A crank that moves a vehicle's flap works in an open pocket in an ABS wing's deck. Cover the pocket flush with the deck. Positions are (aft of the flap's hinge axis, starboard of the wing's centre line); heights are above the hinge axis.

The deck is at 30, and the crank and its link sweep up to 24. The pocket spans -34 to 24 and 275 to 306. Beside it stands the hinge's bearing block, -45 to 25 and 249 to 271, with its top at 26. Two M4 screws at (-34, 260) and (14, 260) pass through cover and block into the wing; a third M4 insert waits at (-10, 319). The wing's edge towards the flap is at 240.

The cover also holds the block down against about 200 N. The pocket floods with seawater and must release its air. We build two a year.

This cover is also a clamp: the screws that hold it hold the flap's bearing. That calls for metal under the screw heads. It is 5052-H32, laser-cut, drilled, countersunk, tumbled to take off the sharp edges, and painted.

The height fixes the thickness at 4 mm. The underside then rests on the block's top at 26, the crank passes 2 mm below, and the outside is flush. An M4 countersink goes 2.35 mm deep, so solid metal remains beneath each head. The block's 200 N goes straight into the two screws that pass through it, so the plate hardly bends.

The outline is 80 × 89 mm. It overlaps block and pocket, then narrows to the third screw, which keeps the outboard end down. It stops 3 mm short of the wing's edge. A 4 mm hole over the pocket lets the air out as the vehicle dives.

CAD program (CadQuery, mm):

```python
"""Crank cover. x runs aft from the vehicle's nose, with the flap's hinge axis at 1670; y runs to starboard from the wing's centre line; z runs up from the cover's underside, 26 above the hinge axis."""

import cadquery as cq

COVER_T, COVER_SCREWS, COVER_THIRD, COVER_VENT = 4, ((1636, 260), (1684, 260)), (1660, 319), (1660, 286)
CRANK_COVER = [(1620, 243), (1700, 243), (1700, 306), (1671, 332), (1647, 332), (1620, 288)]
CLEAR = {4: 4.5}
SINK = {4: 9.2}  # for ISO 10642 heads

cover = (
    cq.Workplane("XY")
    .polyline(CRANK_COVER)
    .close()
    .extrude(COVER_T)
    .edges("|Z and (not <Y)")
    .fillet(8)
    .edges("|Z and <Y")
    .fillet(5)
)

cover = (
    cover.faces(">Z")
    .workplane(origin=(0, 0, COVER_T))
    .pushPoints([*COVER_SCREWS, COVER_THIRD])
    .cskHole(CLEAR[4], SINK[4], 90)
)

cover = cover.faces(">Z").workplane(origin=(0, 0, COVER_T)).pushPoints([COVER_VENT]).hole(4)

result = cover
```
